Mm from the body's centre and underside, lead at +x. Core of a model servo, clamped by four 1.6 screws on 33×12.2 between covers at z 1.7 and 16.1; the upper is 36×15.2 outside with 1 mm walls.

It holds a 12×12 motor (nose 4×0.7, face z 14.9, x −9.85, pinion 3.2 to z 17.5); 1.5 pins from z 12.5 at x −2.5 and z 18.5 at x −9.1; a 4×7×2 bearing's bore at x 6.3, z 17.9; under it a 9×9×4 sensor, top z 14.9, bush 3.2×1, shaft 2, clamped by the 4.5 flange of a 1.6×4 screw at x 0.15; a 17.2×13 board, centre x 5.3, top z 4.8, with an R0.7 notch in each long edge at x 6.3; a lead seal's 4.8×2.9 neck at z 3.2.

On the first pin a 12.6 wheel, z 16.35–17.25, hub 2.5 to z 16.0, meshes the motor pinion. Round the second turns a cup, 5.3 inside, 6.8 below z 18.1, roof z 20.7.

First pin 34 N, bearing 64 N. Damp. 200,000 yearly.

Everything hangs from one deck, 1.2 mm thick, with the motor, sensor and board below and the gears above. I mould it in PA6-GF30, cored from both sides of the deck.

The second pin stands right over the motor pinion, so a tower bridges the pinion and carries the pin. The tower is 5 mm across inside the 5.3 mm cup, and hollow to z 17.7. A window on the side toward the first pin lets the wheel in. The wheel slides in sideways: its hub must rise 0.25 mm to clear the thrust face, and there is 0.45 mm above the wheel.

The loaded pin sits 3.25 mm deep in a boss under the deck, the tower's pin 2.1 mm. Both seats are 1.485 mm, for a press fit.

A hollow post takes the bearing's bore and lets the sensor's shaft through. Cross walls key the sensor, arcs hold the motor for gluing, and ledges stop the board. A 2.4 mm rim locates the upper cover.

The part in CadQuery (millimetres):

```python
"""Middle case."""

from math import radians, tan
import cadquery as cq

LENGTH, WIDTH, CORNER_R = 36, 15.2, 1  # at the upper seam
LOWER_SEAM, UPPER_SEAM = 1.7, 16.1
DRAFT = 0.5
WALL = 1
RIB, INNER_R = 0.8, 0.3
LIP_W = 0.9
LIP_PLAY = 0.05
RIM_H = 2.4  # the upper lip guides the top cover before the gear pins reach their sockets
BEAD_W, BEAD_H = 0.1, 0.4  # along the middle case's lower edge
LEAD_IN = 0.3  # at moulded seats and sockets
MIDDLE_H = UPPER_SEAM - LOWER_SEAM
FLARE = MIDDLE_H * tan(radians(DRAFT))  # a side, from the upper seam to the lower
SCREW_PITCH_X, SCREW_PITCH_Y = 33, 12.2
SCREW_PILOT = 1.3
SCREW_CLEAR = 1.8
COLUMN_D = 3.7
OUTPUT_X = 6.3
MODULE = {1: 0.3, 2: 0.3, 3: 0.3, 4: 0.4}  # by stage, from the motor; 0.3 is the finest hob
PINION_TEETH = {1: 8, 2: 9, 3: 9, 4: 13}
WHEEL_TEETH = {1: 41, 2: 35, 3: 35, 4: 31}
WHEEL_Z = {1: 16.35, 2: 17.55, 3: 22.7, 4: 19.6}  # undersides
SHIFT = 0.5
BREAK = 0.1
END_FLOAT, GEAR_GAP = 0.1, 0.3  # axial play against moulded faces, and between gears that overlap
BORE_CHAMFER = 0.15
HAT_WEB = 1.7
HAT_H = WHEEL_Z[3] - GEAR_GAP - WHEEL_Z[2]
CENTRES = {n: MODULE[n] * (WHEEL_TEETH[n] + PINION_TEETH[n]) / 2 for n in MODULE}
WHEEL_D = {n: MODULE[n] * (WHEEL_TEETH[n] + 2 - 2 * SHIFT) for n in MODULE}
CENTRE_X = OUTPUT_X - CENTRES[4]
TOWER_X, MOTOR_X = CENTRE_X - CENTRES[2], CENTRE_X - CENTRES[1]
PIN_TOP = 27.5
CENTRE_PIN_L, TOWER_PIN_L = 15, 9
PIN_SEAT = 1.485
PIN_BOSS_D = 3.6
LOWER_BEARING, LOWER_BEARING_Z = (4, 7, 2), 17.9  # MR74
JOURNAL_PLAY = 0.01
DECK_T = 1.2
DECK_UNDER = UPPER_SEAM - DECK_T
TOWER_D, TOWER_FOOT_D, TOWER_FOOT_Z = 5, 6.4, 18
TOWER_BORE, TOWER_CEILING = 3.5, 17.7  # the motor pinion's room
WHEEL_GAP = 0.2  # round the first wheel's rim
NEST_D, NEST_DEPTH = 2.6, 0.5  # takes the first gear's pilot
POST_D, POST_BORE = 4.5, 2.2  # carries the lower bearing
CRADLE_H, CRADLE_GAP, GLUE_GAP = 5, 6.4, 0.03
POT_WALL_H, POT_PLAY, POT_SCREW_OFFSET = 2.5, 0.05, 1.65
POT_NIP, POT_PILOT_DEPTH = 0.15, 4.4  # the boss is short, so that the screw's flange bears on the potentiometer
LEDGE_W, TONGUE_W = 1, 0.6
ANVIL_PITCH = 2  # two ribs on the end wall back the grommet's neck
MOTOR_D = 12
MOTOR_NOSE_D = 4
MOTOR_NOSE_H = 0.7
POT_W, POT_H, POT_BUSH_D, POT_BUSH_H = 9, 4, 3.2, 1
POT_SCREW_X = OUTPUT_X - POT_W / 2 - POT_SCREW_OFFSET
LEDGE_XS = [OUTPUT_X + side * (POT_W / 2 + POT_PLAY + RIB / 2) for side in (-1, 1)]
BOARD_Z = 4
BOARD_T = 0.8
TONGUE_X = sum(LEDGE_XS) / 2  # tongues and notches lie midway between the ledges
GROMMET_Z = 3.2
FLANGE_W = 6.4
NECK_L, NECK_W, NECK_H, NECK_SQUEEZE = 3, 4.8, 2.9, 0.15  # the case screws clamp the neck, and with it the lead
GROMMET_X = LENGTH / 2 + FLARE
JAW_Z = [GROMMET_Z + side * (NECK_H / 2 - NECK_SQUEEZE) for side in (-1, 1)]  # the bottom cover's saddle, the middle case's anvil


def lean(h):
    """What the draft adds to a diameter over a height."""
    return 2 * h * tan(radians(DRAFT))


def at(places, body):
    """Copies of a body at (x, y) places."""
    return cq.Workplane("XY").pushPoints(places).eachpoint(lambda loc: body.val().moved(loc))


def at_screws(body):
    pair = at([(SCREW_PITCH_X / 2, side * SCREW_PITCH_Y / 2) for side in (-1, 1)], body)
    return pair.add(pair.rotate((0, 0, 0), (0, 0, 1), 180))


def drafted(length, width, z, height, taper=DRAFT, corner_r=0):
    """A block from z up, or down if the height is negative, that narrows by the taper on its way."""

    def outline(inset):
        sketch = cq.Sketch().rect(length - 2 * inset, width - 2 * inset)
        if corner_r:
            sketch = sketch.vertices().fillet(corner_r - inset)
        return sketch.reset()

    end = outline(abs(height) * tan(radians(taper))).moved(cq.Location((0, 0, height)))
    return cq.Workplane("XY", origin=(0, 0, z)).placeSketch(outline(0), end).loft(ruled=True)


def turned(profile):
    """A solid of revolution about z through (diameter, z) points."""
    return (
        cq.Workplane("XZ")
        .polyline([(d / 2, z) for d, z in profile])
        .close()
        .revolve(360, (0, 0, 0), (0, 1, 0))
    )


def socket(d, depth, lead_in=LEAD_IN):
    """The room of a blind seat that opens downward at z = 0, with its lead-in."""
    return turned([(0, 0), (d + 2 * lead_in, 0), (d, lead_in), (d, depth), (0, depth)])


def case_room():
    """The room under the deck for motor, potentiometer and board."""
    seat_r, board_top = MOTOR_D / 2 + GLUE_GAP, BOARD_Z + BOARD_T
    inner_half = WIDTH / 2 - WALL + FLARE
    cradle_z = DECK_UNDER - CRADLE_H
    cradle_d = 2 * (seat_r + RIB)

    # arcs round the motor, tied to the side walls
    cradles = turned([(0, cradle_z), (cradle_d, cradle_z), (cradle_d + lean(CRADLE_H), DECK_UNDER), (0, DECK_UNDER)])
    cradles = (
        cradles.union(drafted(CRADLE_GAP + 2 * RIB, 2 * WIDTH, cradle_z, CRADLE_H, -DRAFT))
        .cut(drafted(CRADLE_GAP, 3 * WIDTH, cradle_z, CRADLE_H))
        .cut(drafted(WIDTH, CRADLE_GAP, cradle_z, CRADLE_H).translate((-WIDTH / 2, 0, 0)))  # open toward the end wall
    )
    # boss round the centre pin's seat
    boss_z = PIN_TOP - CENTRE_PIN_L - WALL
    pin_boss = turned([(0, boss_z), (PIN_BOSS_D - lean(DECK_UNDER - boss_z), boss_z), (PIN_BOSS_D, DECK_UNDER), (0, DECK_UNDER)])
    motor_seat = turned([(0, 0), (2 * seat_r + LEAD_IN, 0), (2 * (seat_r + CRADLE_H * tan(radians(DRAFT))), LEAD_IN), (2 * seat_r, CRADLE_H), (0, CRADLE_H)])
    cradles = cradles.union(pin_boss.translate((CENTRES[1], 0, 0))).cut(motor_seat.translate((0, 0, cradle_z)))

    room = drafted(LENGTH - 2 * WALL + 2 * FLARE, 2 * inner_half, LOWER_SEAM, DECK_UNDER - LOWER_SEAM)
    # screw columns
    column = turned([(0, LOWER_SEAM), (COLUMN_D, LOWER_SEAM), (COLUMN_D + lean(MIDDLE_H), UPPER_SEAM), (0, UPPER_SEAM)])
    room = room.cut(at_screws(column)).edges("not <Z").fillet(INNER_R)
    room = room.cut(cradles.translate((MOTOR_X, 0, 0)))
    # ledges for the board
    ledge = drafted(RIB, 2 * LEDGE_W, board_top, UPPER_SEAM - board_top, -DRAFT)
    room = room.cut(at([(x, side * inner_half) for x in LEDGE_XS for side in (-1, 1)], ledge))
    # tongues in the board's notches
    tongue = drafted(RIB, 2 * TONGUE_W, BOARD_Z - BOARD_T, UPPER_SEAM - BOARD_Z, -DRAFT)
    room = room.cut(at([(TONGUE_X, -inner_half), (TONGUE_X, inner_half)], tongue))
    # anvil over the grommet's neck
    anvil = drafted(NECK_L, RIB, JAW_Z[1], UPPER_SEAM - JAW_Z[1], -DRAFT)
    room = room.cut(at([(GROMMET_X - NECK_L / 2, side * ANVIL_PITCH / 2) for side in (-1, 1)], anvil))
    # cross walls that key the potentiometer
    cross_wall = drafted(RIB, WIDTH, DECK_UNDER - POT_WALL_H, POT_WALL_H, -DRAFT)
    room = room.cut(at([(x, 0) for x in LEDGE_XS], cross_wall))
    # its screw boss
    pot_boss_d, pot_boss_z = 2 * (POT_SCREW_OFFSET - POT_PLAY), DECK_UNDER - POT_H + POT_NIP
    pot_boss = turned([(0, pot_boss_z), (pot_boss_d - lean(POT_H - POT_NIP), pot_boss_z), (pot_boss_d, DECK_UNDER), (0, DECK_UNDER)])
    return room.cut(pot_boss.translate((POT_SCREW_X, 0, 0)))


def tower_window():
    """The opening through deck and tower by which the first wheel reaches the motor pinion."""
    edge = CENTRE_X - WHEEL_D[1] / 2 - WHEEL_GAP
    length = TOWER_X + TOWER_FOOT_D / 2 + WHEEL_GAP - edge
    window = drafted(length, TOWER_FOOT_D + 2 * WHEEL_GAP, DECK_UNDER, TOWER_CEILING - DECK_UNDER, 1)
    return window.translate((edge + length / 2, 0, 0))


def grommet_notch():
    top_half = NECK_W / 2 - (JAW_Z[1] - LOWER_SEAM) / tan(radians(89))
    return (
        cq.Workplane("YZ", origin=(LENGTH / 2, 0, 0))
        .polyline([(-NECK_W / 2, LOWER_SEAM), (NECK_W / 2, LOWER_SEAM), (top_half, JAW_Z[1]), (-top_half, JAW_Z[1])])
        .close()
        .extrude(2 * WALL, both=True)
    )


def make_middle_case():
    bore, _, width = LOWER_BEARING
    journal = bore - JOURNAL_PLAY
    tower_top, post_top = WHEEL_Z[2] + HAT_H - HAT_WEB - END_FLOAT, LOWER_BEARING_Z + width - BREAK
    thrust_z, shoulder_z = WHEEL_Z[1] - END_FLOAT, LOWER_BEARING_Z - END_FLOAT
    tower = turned([(0, UPPER_SEAM), (TOWER_FOOT_D + lean(TOWER_FOOT_Z - UPPER_SEAM), UPPER_SEAM), (TOWER_FOOT_D, TOWER_FOOT_Z),
                    (TOWER_D, TOWER_FOOT_Z + (TOWER_FOOT_D - TOWER_D) / 2), (TOWER_D - lean(tower_top - TOWER_FOOT_Z), tower_top), (0, tower_top)])
    post = turned([(0, UPPER_SEAM), (POST_D + BREAK, UPPER_SEAM), (POST_D, shoulder_z), (journal, shoulder_z), (journal, post_top - LEAD_IN), (journal - LEAD_IN, post_top), (0, post_top)])
    post_hole = turned([(0, DECK_UNDER), (POT_BUSH_D + 2 * LEAD_IN, DECK_UNDER), (POT_BUSH_D + POT_PLAY, DECK_UNDER + LEAD_IN),
                        (POT_BUSH_D + POT_PLAY, DECK_UNDER + POT_BUSH_H + BREAK), (POST_BORE + 2 * BREAK, UPPER_SEAM + LEAD_IN), (POST_BORE, post_top), (0, post_top)])
    pinion_room = turned([(0, DECK_UNDER), (MOTOR_NOSE_D + 2 * LEAD_IN, DECK_UNDER), (MOTOR_NOSE_D + GLUE_GAP, DECK_UNDER + LEAD_IN),
                          (MOTOR_NOSE_D + GLUE_GAP, DECK_UNDER + MOTOR_NOSE_H), (TOWER_BORE + BREAK, UPPER_SEAM), (TOWER_BORE, TOWER_CEILING), (0, TOWER_CEILING)])
    passage = turned([(0, LOWER_SEAM), (SCREW_CLEAR + lean(MIDDLE_H), LOWER_SEAM), (SCREW_CLEAR, UPPER_SEAM), (0, UPPER_SEAM)])
    nest = socket(NEST_D, NEST_DEPTH, BORE_CHAMFER).rotate((0, 0, 0), (1, 0, 0), 180)
    centre_seat = socket(PIN_SEAT, thrust_z - NEST_DEPTH - PIN_TOP + CENTRE_PIN_L, BORE_CHAMFER).rotate((0, 0, 0), (1, 0, 0), 180)
    tower_seat = socket(PIN_SEAT, tower_top - PIN_TOP + TOWER_PIN_L, BORE_CHAMFER).rotate((0, 0, 0), (1, 0, 0), 180)
    pot_pilot = socket(SCREW_PILOT, POT_PILOT_DEPTH, LEAD_IN / 2)

    case = drafted(LENGTH + 2 * FLARE, WIDTH + 2 * FLARE, LOWER_SEAM, MIDDLE_H, corner_r=CORNER_R + FLARE)
    case = case.faces(">Z").edges().chamfer(BREAK)  # upper seam
    # bead, which stops at the grommet
    bead = drafted(LENGTH + 2 * (FLARE + BEAD_W), WIDTH + 2 * (FLARE + BEAD_W), LOWER_SEAM, BEAD_H, 3, CORNER_R + FLARE + BEAD_W)
    bead = bead.cut(drafted(WALL, FLANGE_W + 2 * BREAK, LOWER_SEAM, BEAD_H, -3).translate((LENGTH / 2, 0, 0)))
    case = case.union(bead).cut(case_room())

    # rim that locates the top cover, open where the first wheel slides in
    rim = (
        cq.Sketch()
        .rect(LENGTH - 2 * (WALL + LIP_PLAY), WIDTH - 2 * (WALL + LIP_PLAY))
        .rect(LENGTH - 2 * (WALL + LIP_PLAY + LIP_W), WIDTH - 2 * (WALL + LIP_PLAY + LIP_W), mode="s")
        .rarray(SCREW_PITCH_X, SCREW_PITCH_Y, 2, 2)
        .rect(COLUMN_D + LEAD_IN, COLUMN_D + LEAD_IN, mode="s")
        .reset()
        .push([(CENTRE_X, 0)])
        .rect(WHEEL_D[1] + 2 * WHEEL_GAP, WIDTH, mode="s")
        .reset()
    )
    case = case.union(cq.Workplane("XY", origin=(0, 0, UPPER_SEAM)).placeSketch(rim).extrude(RIM_H, taper=1))
    case = case.union(tower.translate((TOWER_X, 0, 0)))  # tower over the motor pinion
    # thrust face of the first gear
    case = case.union(cq.Workplane("XY", origin=(CENTRE_X, 0, UPPER_SEAM)).circle(NEST_D / 2 + RIB).extrude(thrust_z - UPPER_SEAM))
    # ribs of the bearing post
    post_ribs = drafted(RIB, WIDTH - 2 * WALL - LIP_W, shoulder_z - LEAD_IN, UPPER_SEAM - shoulder_z + LEAD_IN, -1)
    case = (
        case.union(post_ribs.translate((OUTPUT_X, 0, 0)))
        .union(post.translate((OUTPUT_X, 0, 0)))
        .cut(post_hole.translate((OUTPUT_X, 0, 0)))
    )

    return (
        case.cut(tower_window())
        .cut(pinion_room.translate((MOTOR_X, 0, 0)))
        .cut(nest.translate((CENTRE_X, 0, thrust_z)))
        .cut(centre_seat.translate((CENTRE_X, 0, thrust_z - NEST_DEPTH)))
        .cut(tower_seat.translate((TOWER_X, 0, tower_top)))
        .cut(pot_pilot.translate((POT_SCREW_X, 0, DECK_UNDER - POT_H + POT_NIP)))
        .cut(at_screws(passage))
        .cut(grommet_notch())
    )


result = make_middle_case()
```
